The white crown and back of a robot's head close over its electronics last.

Datum: middle of the face, y up, z to the rear; mm.

- Face frame: rear edge z 23; the whole head is 223 wide there, y −81 to 75.5. Four bosses Ø5.2, for 2.5 screws, end at z 24.5: (±98,23), (±98,−30).
- Side caps: cover all beyond x ±92.4. Each has four hooks, 7 wide, at (y,z) (34,38), (−34,38), (22,66), (−26,66).
- Chin: fills the space below y −46, forward of z 63.
- Neck ball: Ø73, centre y −67, z 57.5; it turns with the head, which nods round it.
- Microphone board: 71 × 65 × 1, its corners cut off by 13, top y 55, middle z 56.5. Its front edge is held by the face frame. Six microphones stand on a circle of Ø59.
- The crown senses touch.
- Computer and display: 4 W of heat behind the face; the warm air leaves through the crown.
- Moulded colour, no paint. 10,000 a year.

White PC-ABS gives the colour without paint. The wall is 2.5 mm. The neck ball reaches z 94, so the dome runs back to z 118 and rounds off behind it, with 0.6 mm of play round the ball.

The screws sit on tabs that the side caps hide. Two mouldings of this width never match exactly. So one seat is round and locates, one is a slot and aligns, and the other two leave their bosses 0.4 mm of slack. The seam to the face frame is 0.3 mm.

Eight rectangular holes in the flanks take the caps' hooks. Inside, the microphone board slides along two rails into slotted ribs, so it needs no screws. Above it are six pinholes of 1.4 mm, one for each microphone, and five shallow dashes that mark the touch zone. Two slots beside them let the warm air out. Together they open only 78 mm²: with the air inside 15 K warmer than the room, it leaves at some 0.2 m/s and carries about 0.3 W. The rest of the 4 W goes through the head's walls, which can pass about 0.07 m² × 4 W/m²K × 15 K = 4.2 W. The crown's openings need one slide, and the hook holes one on each side.

CAD program (CadQuery, mm):

```python
"""Head dome."""

from math import atan2, copysign, cos, degrees, dist, hypot, radians, sin, tan
import cadquery as cq

DRAFT = 0.6  # ribs, pockets and bosses
SHUT_OFF = 3.5  # edges along which the halves of a mould shut on each other
GATE_ROOM = 0.8  # left free for the scar of a neighbour's gate
WALL = 2.5  # of the head's covers
SEAM = 0.3  # gap that shows between two covers
TOUCH_MARKS, MARK_PITCH, MARK_DEPTH = [(-3.6, 1.2), (-1.4, 2.2), (-0.4, 2.6)], 2.3, 0.3  # five dashes mark the touch zone of the crown: from, to; outermost first
SPIGOT, HEAD_SEAT = 1.2, 2.7  # beyond the parting of two halves: the end of a screw boss, and the seat of its screw
FACE_Y, FACE_Z = 57.5, 67  # middle of the face from the neck
HEAD_ROWS = (  # depth behind the face; y is up
    (0, -107.5, 107.5, -75, 70.5, -8, 2.6, 2.8),
    (23, -111.5, 111.5, -81, 75.5, -8, 2.7, 2.8),
    (55, -108, 108, -79.5, 72, -6, 2.8, 2.8),
    (85, -94, 94, -69, 62.5, -3, 2.9, 2.8),
    (105, -70.5, 70.5, -52, 47.5, -1, 3.0, 2.8),
    (115, -42, 42, -31, 29, 0, 3.0, 2.8),
    (118, -4, 4, -3, 3, 0, 3.0, 2.8))
NECK_R = 36.5
BROW = 23
CHIN = 63
CHIN_TOP = -46
CAP_X = 92.4
MIC_CIRCLE, MIC_Z, MIC_BOARD_Y = 29.5, 56.5, 55
CROWN_SLOT = (56.5, 69.5, 46.5, 2.6)  # x from, x to, depth, width
MIC_BOARD = (71, 65, 1)
MIC_RIB_X = 8  # slotted ribs of brow and dome that hold the board's front and rear edge
DOME_SCREWS, DOME_SLACK, DOME_HOLE_D = [(98, 23), (98, -30)], 0.4, 3.3  # under the side caps; the slack takes up the scatter of two mouldings
CHIN_GATE = (45, 3)
CAP_HOOKS = [(34, 38), (-34, 38), (22, 66), (-26, 66)]


def polar(radius, angle, centre=(0, 0)):
    return centre[0] + radius * cos(radians(angle)), centre[1] + radius * sin(radians(angle))


def drafted(profile, start, end):
    """Lofts a profile, given as corners for an inset, from one level to another; it narrows by the draft on the way."""
    return (cq.Workplane(origin=(0, 0, start)).polyline(profile(0)).close()
            .workplane(offset=end - start).polyline(profile(abs(end - start) * tan(radians(DRAFT)))).close()
            .loft())


def spigot_seat(at, d, level):
    """Takes the end of the other half's screw boss, which lines the two halves up."""
    r = d / 2 + 0.03
    return (cq.Workplane("XZ", origin=(*at, level))
            .polyline([(0, 0), (r + 0.3, 0), (r, 0.3), (r, SPIGOT), (0, SPIGOT)]).close()
            .revolve(360, (0, 0, 0), (0, 1, 0)))


def spigot_seats(places, d, slack, level):
    """The first seat locates, the second is a slot toward it and clocks, and the others leave their bosses slack all round."""
    first, second, *others = places
    toward = degrees(atan2(first[1] - second[1], first[0] - second[0]))
    middle = cq.Workplane(origin=(*second, level))
    return [spigot_seat(first, d, level), *(spigot_seat(at, d + 2 * slack, level) for at in others),
            middle.slot2D(2 * slack + d + 0.06, d + 0.06, toward).extrude(SPIGOT),
            cq.Workplane(origin=(*second, level)).slot2D(2 * slack + d + 0.66, d + 0.66, toward).extrude(0.4, taper=45)]


def slab(x=(-300, 300), y=(-300, 300), z=(-300, 300)):
    size = [abs(b - a) for a, b in (x, y, z)]
    return cq.Workplane().box(*size, centered=False).translate((min(x), min(y), min(z)))


def both(points):
    """Points on the right, and their mirror images."""
    return [(side * x, *rest) for side in (1, -1) for x, *rest in points]


def smooth(rows, steps=60):
    """Many rows on the natural cubic spline through the given ones."""
    h = [stride(a, b) for a, b in zip(rows, rows[1:])]
    columns = []
    for v in zip(*rows):
        bend = [0.0] * len(v)
        for _ in range(40):
            for k in range(1, len(h)):
                kink = (v[k + 1] - v[k]) / h[k] - (v[k] - v[k - 1]) / h[k - 1]
                bend[k] = (6 * kink - h[k - 1] * bend[k - 1] - h[k] * bend[k + 1]) / (2 * (h[k - 1] + h[k]))
        columns.append([v[k] * (1 - t) + v[k + 1] * t - h[k] ** 2 / 6 * t * (1 - t) * (bend[k] * (2 - t) + bend[k + 1] * (1 + t))
                        for k in range(len(h)) for t in (j / steps for j in range(steps))] + [v[-1]])
    return list(zip(*columns))


def stride(a, b):
    return hypot(b[0] - a[0], sum(abs(v - u) for u, v in zip(a[1:5], b[1:5])) / 4)


def running(points, length):
    """The distance covered at each point."""
    run = [0]
    for a, b in zip(points, points[1:]):
        run.append(run[-1] + length(a, b))
    return run


def row_at(rows, value, scale):
    k = min(max(sum(s <= value for s in scale) - 1, 0), len(rows) - 2)
    t = (value - scale[k]) / (scale[k + 1] - scale[k])
    return tuple(a + (b - a) * t for a, b in zip(rows[k], rows[k + 1]))


def inset(rows, wall):
    """The rows of the surface that lies one wall further in."""
    result = []
    for k, row in enumerate(rows):
        a, b = rows[max(k - 1, 0)], rows[min(k + 1, len(rows) - 1)]
        flares = [atan2(out * (b[i] - a[i]), b[0] - a[0]) for i, out in zip((1, 2, 3, 4), (-1, 1, -1, 1))]
        rise = wall * sum(map(sin, flares)) / 4
        result.append((row[0] + rise, *(row[i] - out * (wall - rise * sin(f)) / cos(f) for i, out, f in zip((1, 2, 3, 4), (-1, 1, -1, 1), flares)), *row[5:]))
    return result


def section(row, count=32):
    """The rounded outline of one row, at its level."""
    level, x0, x1, y0, y1, middle, below, above = row
    ring = []
    for k in range(721):
        c, s = cos(radians(k / 2 - 90)), sin(radians(k / 2 - 90))
        full = 2 * (2 ** (0.5 - 1 / (above if s > 0 else below)) - 1)
        ring.append(((x1 if c > 0 else -x0) * c * (1 + full * s * s), middle + (y1 - middle if s > 0 else middle - y0) * s * (1 + full * c * c), level))
    run = running(ring, dist)
    points = [cq.Vector(*row_at(ring, run[-1] * ((k + 2.5) % count) / count, run)) for k in range(count)]
    return cq.Wire.assembleEdges([cq.Edge.makeSpline(points, periodic=True, parameters=list(range(count + 1)))])


def lofted(rows, count):
    run = running(rows, stride)
    sections = [section(row_at(rows, run[-1] * k / (count - 1), run)) for k in range(count)]
    return cq.Workplane(obj=cq.Solid.makeLoft(sections))


def skin(rows, wall=0.0):
    """The solid through the rows, or the room inside its wall."""
    return lofted(inset(smooth(rows), wall), 3 * len(rows))


PIVOT = (-FACE_Z, FACE_Y)
MICROPHONES = [polar(MIC_CIRCLE, 60 * k) for k in range(6)]
MIC_REAR = MIC_Z + MIC_BOARD[1] / 2


def neck_room():
    return cq.Workplane("YZ", origin=(0, *PIVOT)).sphere(NECK_R + 0.6)


def cap_x(depth):
    """The side wall of the dome, which has draft."""
    return CAP_X - abs(depth - BROW) * tan(radians(0.8))


def beyond_caps(shift=0.0):
    edge = [(CAP_X + shift + (BROW + 5) * tan(radians(SHUT_OFF)), -5), (CAP_X + shift, BROW), (cap_x(130) + shift, 130), (130, 130), (130, -5)]
    return cq.Workplane("XZ").polyline(edge).close().extrude(100, both=True).mirror("YZ", union=True)


def chin_room(gap=0.0):
    edge = [(-100, 0), (CHIN_TOP + gap + CHIN * tan(radians(SHUT_OFF)), 0), (CHIN_TOP + gap, CHIN + gap), (-100, CHIN + gap)]
    return cq.Workplane("YZ").polyline(edge).close().extrude(120, both=True)


def board_slot(edge, way):
    """Takes an edge of the microphone board, and lifts it over a ramp."""
    low, high = MIC_BOARD_Y - MIC_BOARD[2], MIC_BOARD_Y + 0.1
    mouth = [(low, 0), (low, 1.5), (low - 1, 3.6), (high + 0.6, 3.6), (high, 1.5), (high, 0)]
    return (cq.Workplane("YZ").polyline([(y, edge + way * (d - 0.05)) for y, d in mouth]).close()
            .extrude(MIC_RIB_X + 2, both=True))


def dome_body(wall=0.0):
    return skin(HEAD_ROWS, wall).cut(beyond_caps(-wall))


def touch_marks(rows, z):
    marks = cq.Workplane("ZX", origin=(0, 56, 0))
    for k, (start, end) in enumerate(TOUCH_MARKS + TOUCH_MARKS[-2::-1], 1 - len(TOUCH_MARKS)):
        marks = marks.pushPoints([(z + (start + end) / 2, k * MARK_PITCH)]).slot2D(end - start + 0.9, 0.9)
    return marks.extrude(95 - 56).cut(skin(rows, MARK_DEPTH))


def crown_holes():
    x0, x1, z, width = CROWN_SLOT
    return (cq.Workplane("ZX", origin=(0, 56, 0))
            .pushPoints([(MIC_Z + dz, x) for x, dz in MICROPHONES]).circle(1.4 / 2)
            .pushPoints([(z, side * (x0 + x1) / 2) for side in (1, -1)]).slot2D(x1 - x0 + width, width, 90)
            .extrude(95 - 56))


def hook_holes():
    return [slab((cap_x(z) - WALL - 0.5, 125), (y - copysign(2.3, y), y + copysign(0.05, y)), (z - 3.8, z + 3.8)) for y, z in CAP_HOOKS]


dome = dome_body().cut(dome_body(WALL))
for room in (slab(z=(-10, BROW + SEAM)), chin_room(SEAM), neck_room(), crown_holes(), touch_marks(HEAD_ROWS, MIC_Z)):
    dome = dome.cut(room)
for hole in hook_holes():
    dome = dome.cut(hole).cut(hole.mirror("YZ"))

gate_x, gate_width = CHIN_GATE
dome = dome.cut(
    cq.Workplane(origin=(0, 0, CHIN))
    .pushPoints(both([(gate_x, (CHIN_TOP - 90) / 2)])).rect(2 * gate_width, CHIN_TOP + 90)
    .extrude(GATE_ROOM, taper=30))

for x, y in both(DOME_SCREWS):
    tab = slab((copysign(CAP_X - 1.5, x), x + copysign(4.3, x)), (y - 4.3, y + 4.3), (BROW + SEAM, BROW + SEAM + HEAD_SEAT))
    dome = dome.union(tab.edges("|Z").fillet(1))
dome = dome.cut(cq.Workplane(origin=(0, 0, BROW)).pushPoints(both(DOME_SCREWS)).circle(DOME_HOLE_D / 2).extrude(4))
for seat in spigot_seats(both(DOME_SCREWS[:1]) + both(DOME_SCREWS[1:]), 5.2, DOME_SLACK, BROW + SEAM):
    dome = dome.cut(seat)

edge, under, filled = MIC_BOARD[0] / 2, MIC_BOARD_Y - MIC_BOARD[2], skin(HEAD_ROWS, WALL / 2)


def rail(d):
    return [(edge - 0.1 + d, 80 - d), (edge - 0.1 + d, under + 0.2 - d), (edge - 2.2 + d, under + 0.2 - d),
            (edge - 2.2 + d, under - 2.2 + d), (edge + 2.3 - d, under - 2.2 + d), (edge + 2.3 - d, 80 - d)]


def rib(d):
    return [(MIC_RIB_X - 1 + d, under - 4 + d), (MIC_RIB_X + 1 - d, under - 4 + d), (MIC_RIB_X + 1 - d, 80 - d), (MIC_RIB_X - 1 + d, 80 - d)]


# the microphone board slides up two rails into slotted ribs
for holder in (drafted(rail, MIC_REAR + 7, MIC_Z - 12), drafted(rib, 104, MIC_REAR - 3.4)):
    dome = dome.union(holder.intersect(filled)).union(holder.mirror("YZ").intersect(filled))
dome = dome.cut(board_slot(MIC_REAR, -1))

result = dome
```
